A latch shaft passes through the hollow arm of a vehicle's wheel carrier, with a handle in front and a cam behind. This part is the shaft's bearing.

Distances run backward from the arm's front face:
- Arm: steel box tube, 50 mm deep, 4 mm walls, a 25 mm hole through both, cut before the arm is powder coated.
- Shaft: 19.8 mm diameter. Its 28 mm collar turns with the handle, and the collar's rear face stands 2 mm in front of the arm.
- Behind the arm a loose spacer of 25.1 mm bore reaches from 50 to 77 mm and needs support along its length. A wave spring presses on its rear end and must not touch this part.
- The cam pulls the shaft backward with 600 N, 56 mm off its axis.
- The handle turns 36 degrees, a few times a day, with no greasing here. Mud and salt.
- 1,500 a year.

Acetal runs dry on steel, doesn't rust and keeps the shaft off the arm's coated edges. At this volume it is turned from bar.

One long bush serves both walls, so the two bearings are in line by themselves. It is 24.6 mm outside and 20 mm inside, which gives 0.2 mm of play on the shaft. About 0.1 mm of powder on the edges closes the arm's holes to 24.8 mm. A 24.9 mm body would be 0.1 mm too big for them; this one has 0.2 mm of play there. In the spacer's bore it has 0.5 mm, and the loose spacer still rests on it along its length.

The cam's offset pull tips the shaft: 600 N x 56 mm over walls 46 mm apart is 730 N at each, about 7 MPa on a 25 x 4 mm bearing area. The straight pull goes through a flange, 32 mm across and 2 mm thick, which fills the gap between collar and arm. It sees about 2 MPa, and the flange and collar between them keep the bush from wandering.

Behind the flange the body is 76 mm long. It carries the spacer for all but its last millimetre, so the spring bears on the spacer alone. A small chamfer at the end leads it through both holes.

The part in CadQuery (millimetres):

```python
"""Liner. Bearing of the latch shaft in both walls of the arm, captive between the shaft's collar and the arm."""

import cadquery as cq

THICK = 10
ARM_W = 50
ARM_Y = 33
ARM_BACK = ARM_Y + ARM_W / 2
SHAFT_D = 20
LINER_D, LINER_FLANGE_D, LINER_FLANGE = 25, 32, 2
LINER_SEAT = LINER_D - 0.4  # powder closes the arm's holes by about 0.2
STRIKER_Y = 77
CAM_Y = STRIKER_Y + THICK
WAVE_SPRING = (34, 21, 2)  # as fitted; its drag keeps the lifted handle up
SPACER_LENGTH = CAM_Y - WAVE_SPRING[2] - ARM_BACK
LINER_LENGTH = ARM_W + SPACER_LENGTH - 1


def turned(profile):
    """A piece turned about z from its (radius, z) outline."""
    return cq.Workplane("XZ").polyline(profile).close().revolve(360, (0, 0, 0), (0, 1, 0))


bore, seat, end = SHAFT_D / 2, LINER_SEAT / 2, LINER_LENGTH

result = turned([(bore, -LINER_FLANGE), (LINER_FLANGE_D / 2, -LINER_FLANGE), (LINER_FLANGE_D / 2, 0), (seat, 0), (seat, end - 1), (seat - 0.5, end), (bore, end)])
```
